- Tail fin that shows the pilot which way a drone points. It doesn't move.
- It should stand at least 50 mm above the roof.
- Datum: front end of a slot in the flat roof, x aft. The slot is 124.4 mm long, 3.2 mm wide and 7 mm deep.
- A 9.5 mm stalk stands at x −15. It carries a sensor whose mount comes down to 73 mm above the roof, 15 mm round the stalk.
- Loads: wind from the side, and handling.
- Sunlight and dry weather.
- Two needed a year.

A flat plate is enough, because only wind and hands load it. I print it in yellow ASA, which keeps its strength in sunlight. It lies flat on the bed, so a side load bends it along its layers instead of peeling them apart.

The plate is 3 mm thick, which leaves 0.2 mm in the slot for epoxy. A tang 124 mm long and 7 mm deep fills the slot, and the blade's lower edge runs past it at both ends to hide the joint.

The blade rises 58 mm, enough to be seen and 15 mm below the sensor's mount. Both edges rake aft, the front by 10 mm and the rear by 20 mm, so the outline itself points the way. The two top corners are rounded to 3 mm.

CAD program (OpenSCAD, mm):

```openscad
// Fin. Lies in its own xy plane, with y = 0 on the roof. x runs aft, and the slot's front end is at x = 205.8.

$fn = 96;

hull_height = 111;
sill_z = 164;  // the fuselage's lower edge, above the ground
fin_front = 202;
fin_rear = 368;
fin_top = 333;
fin_thickness = 3;
fin_rake_front = 10;
fin_rake_rear = 20;
fin_tang = [206, 330, 7];  // from, to, depth
roof_z = sill_z + hull_height;

height = fin_top - roof_z;
corner_r = 3;
eps = 0.01;

module blade() {
    bottom_rear = fin_rear - fin_rake_rear;
    y = height - corner_r;
    // centres of the top corners' arcs, corner_r inside the raked edges
    front_x = fin_front + (fin_rake_front * y + corner_r * norm([fin_rake_front, height])) / height;
    rear_x = bottom_rear + (fin_rake_rear * y - corner_r * norm([fin_rake_rear, height])) / height;

    hull() {
        polygon([[fin_front, 0], [bottom_rear, 0], [rear_x, y], [front_x, y]]);
        for (x = [front_x, rear_x])
            translate([x, y]) circle(corner_r);
    }
}

module tang() {
    translate([fin_tang[0], -fin_tang[2]])
        square([fin_tang[1] - fin_tang[0], fin_tang[2] + eps]);
}

linear_extrude(height = fin_thickness, center = true)
    union() {
        blade();
        tang();
    }
```
